This piece closes the lower end of a motorised strut and joins it to its yoke. Datum: the yoke's face, z = 0 on the strut's axis, with the cable on the +y side.

- Yoke: 6 mm spigot, 2.5 mm long; M3 screws at y = ±7.5 reach 5 mm in.
- Strut tube: 34.92 mm outside, 30.2 mm bore, end at z = 22. A lead comes down its keyway at -y, out to radius 16.1.
- Motor mount inside the tube: end at z = 25.5, four M2 threads on a 26 mm circle at 30, 150, 210 and 330° from x.
- Encoder, 22 mm, from z = 12 up. Below it a 21.5 mm board with a socket down to z = 6, open toward +y for a plug 11.4 × 4 mm.
- Cable cover, 24 × 20 × 3.5 mm: middle of its back at y = 17, z = 10.6, facing 19° upward, M2 screws at ±9 and ±5.5.

It carries 1,090 N, push or pull, and must go on without turning. 720 a year.

Since it can't be screwed on, the foot plugs in: a 3 mm spigot, 0.04 mm under the tube's bore, centres it. Four long M2 screws pull it up from below. The spigot ends 0.5 mm short of the motor mount, so the screws clamp the foot against the tube. In a pull each holds 1,090 / 4 = 273 N. Tightened with 0.15 N·m it clamps with about 375 N, or 181 MPa on 2.07 mm², so the foot stays seated.

I turn spigot and bore from 303 stainless, then mill the outline with its pad for the cover. The 22.5 mm bore clears the encoder by 0.25 mm all round. The floor is 5 mm thick, which uses the yoke screws' full reach and stays 1 mm below the socket.

The pad's seat is milled at 19°, with a 14 × 12 mm window that lets the plug through. Opposite, a notch 6.4 mm wide leads the flat lead from the keyway down to the board. Nickel plating finishes it.

The model, in FreeCAD:

```python
"""Foot. Plugs into the tube without turning."""

import math
import FreeCAD as App
import Part
from FreeCAD import Vector

PITCH = {2: 0.4, 2.5: 0.45, 3: 0.5, 4: 0.7, 5: 0.8, 6: 1}
CLEARANCE = {2: 2.2, 2.5: 2.7, 3: 3.2, 4: 4.3, 6: 6.6}
DRILL_POINT = 140
SEAM = 0.3  # chamfer on both sides of a strut's seams
SLIP = 0.04  # play of a spigot
YOKE_SCREW_Y = 7.5
SPIGOT_D = 6
TUBE_D = 35
FOOT_L = 22
TUBE_RELIEF_D = 30.2
FOOT_FLOOR, FOOT_BORE, FOOT_SPIGOT_L, FOOT_NOTCH_W = 5, 22.5, 3, 6.4
TIE_PCD = 26
TIE_ANGLES = (30, 150, 210, 330)
TIE_BORE_D = 4.2
TIE_BORE_DEPTH = 4.5
PAD_W, PAD_ROOT_R, PAD_LIP, PAD_TILT, PAD_AT, PAD_UP, PAD_TOP = 24, 5, 2, 19, 19.5, 4.5, 10.2  # the pad's middle, along and across its normal
LID_T = 3.5
LID_SCREW = (9, 5.5)
LID_TAP_DEPTH = 3.5
WINDOW_W, WINDOW_H, WINDOW_CORNER, WINDOW_Y, WINDOW_DEPTH = 14, 12, 2.5, -0.5, 8.5  # way of the lead plug, behind the cover
KEYWAY_R = 16.1
LID_SCREWS = [(x * LID_SCREW[0], y * LID_SCREW[1]) for x in (-1, 1) for y in (-1, 1)]
YOKE_SCREWS = [(0, -YOKE_SCREW_Y), (0, YOKE_SCREW_Y)]
PAD = App.Placement(Vector(), App.Rotation(Vector(1, 0, 0), PAD_TILT - 90) * App.Rotation(Vector(0, 0, 1), 180)) * App.Placement(Vector(0, PAD_UP, PAD_AT), App.Rotation())  # on the foot; its y points up


def round_part(d, z0, z1, low=0.0, high=0.0):
    """A length of shaft with a chamfer at either end; negative chamfers suit a bore."""
    r = d / 2
    return ([(r - low, z0), (r, z0 + abs(low))] if low else [(r, z0)]) + ([(r, z1 - abs(high)), (r - high, z1)] if high else [(r, z1)])


FOOT_SPIGOT = round_part(TUBE_RELIEF_D - SLIP, FOOT_L, FOOT_L + FOOT_SPIGOT_L, 0, SEAM)
FOOT_INSIDE = round_part(SPIGOT_D, 0, FOOT_FLOOR, -SEAM) + round_part(FOOT_BORE, FOOT_FLOOR, FOOT_L + FOOT_SPIGOT_L, 0, -SEAM)


def turned(outside):
    """A solid turned about Z, from the (radius, z) points of its outside."""
    points = list(dict.fromkeys(outside + [(0, outside[-1][1]), (0, outside[0][1])]))
    half = Part.Face(Part.makePolygon([Vector(r, 0, z) for r, z in points + points[:1]]))
    return Part.makeSolid(half.revolve(Vector(0, 0, 0), Vector(0, 0, 1), 360).Shells[0])


def drill_depth(d, depth):
    """How deep the core hole of a blind thread goes."""
    return depth + 2 * PITCH[d]


def drilled(d, depth, thread_d, thread_depth):
    """What a drill takes out, from z = 0 down, with its point and a thread."""
    wall = [(thread_d / 2, 0), (thread_d / 2, -thread_depth), (d / 2, -thread_depth)]
    wall += [(d / 2, -depth), (0, -depth - d / 2 / math.tan(math.radians(DRILL_POINT / 2)))]
    return turned(wall[::-1])


def tapped(d, depth):
    return drilled(d - PITCH[d], drill_depth(d, depth), d, depth)


def on_circle(d, z, angles):
    return [Vector(d / 2 * math.cos(math.radians(angle)), d / 2 * math.sin(math.radians(angle)), z) for angle in angles]


def foot_outline():
    """The foot seen from below: round, with the pad for the cable cover."""
    reach = PAD_AT / math.cos(math.radians(PAD_TILT))
    r, x = TUBE_D / 2, PAD_W / 2
    center = Vector(x + PAD_ROOT_R, math.sqrt((r + PAD_ROOT_R) ** 2 - (x + PAD_ROOT_R) ** 2), 0)  # the cutter's radius
    side = Vector(x, center.y, 0)
    touch = center * (r / (r + PAD_ROOT_R))
    toward = (side - center) + (touch - center)
    middle = center + toward * (PAD_ROOT_R / toward.Length)

    def other(p):
        return Vector(-p.x, p.y, p.z)

    corner = Vector(x, reach, 0)
    return Part.Face(Part.Wire([
        Part.LineSegment(corner, side).toShape(),
        Part.Arc(side, middle, touch).toShape(),
        Part.Arc(touch, Vector(0, -r, 0), other(touch)).toShape(),
        Part.Arc(other(touch), other(middle), other(side)).toShape(),
        Part.LineSegment(other(side), other(corner)).toShape(),
        Part.LineSegment(other(corner), corner).toShape(),
    ]))


def foot_notch():
    """Leads the switch lead from the tube's keyway down to the junction board."""
    x, y, z = FOOT_NOTCH_W / 2, FOOT_NOTCH_W / 2 - KEYWAY_R, FOOT_FLOOR
    return Part.Face(Part.Wire([
        Part.LineSegment(Vector(-x, 0, z), Vector(-x, y, z)).toShape(),
        Part.Arc(Vector(-x, y, z), Vector(0, -KEYWAY_R, z), Vector(x, y, z)).toShape(),
        Part.LineSegment(Vector(x, y, z), Vector(x, 0, z)).toShape(),
        Part.LineSegment(Vector(x, 0, z), Vector(-x, 0, z)).toShape(),
    ]))


def foot_window():
    window = Part.makeBox(WINDOW_W, WINDOW_H, WINDOW_DEPTH, Vector(-WINDOW_W / 2, WINDOW_Y - WINDOW_H / 2, -WINDOW_DEPTH))
    return window.makeFillet(WINDOW_CORNER, [e for e in window.Edges if e.BoundBox.ZLength > WINDOW_DEPTH / 2])


foot = foot_outline().extrude(Vector(0, 0, FOOT_L))
foot = foot.fuse(turned(FOOT_SPIGOT)).removeSplitter()
foot = foot.cut(turned(FOOT_INSIDE))
foot = foot.cut(foot_notch().extrude(Vector(0, 0, FOOT_L))).removeSplitter()

for y, z in ((PAD_TOP, 0), (PAD_TOP + PAD_LIP, LID_T)):  # the seat, and the lip above it
    space = Part.makeBox(2 * TUBE_D, 2 * FOOT_L, PAD_AT, Vector(-TUBE_D, y - 2 * FOOT_L, z))
    foot = foot.cut(space.transformed(PAD.toMatrix()))
for x, y in LID_SCREWS:
    hole = tapped(2, LID_TAP_DEPTH).translated(Vector(x, y, 0))
    foot = foot.cut(hole.transformed(PAD.toMatrix()))
foot = foot.cut(foot_window().transformed(PAD.toMatrix()))

for x, y in YOKE_SCREWS:
    foot = foot.cut(Part.makeCylinder(3 / 2, FOOT_FLOOR, Vector(x, y, 0)))
for place in on_circle(TIE_PCD, 0, TIE_ANGLES):
    foot = foot.cut(Part.makeCylinder(TIE_BORE_D / 2, TIE_BORE_DEPTH, place))
    foot = foot.cut(Part.makeCylinder(CLEARANCE[2] / 2, FOOT_L + FOOT_SPIGOT_L, place))

result = foot.removeSplitter()
Part.show(result)
```
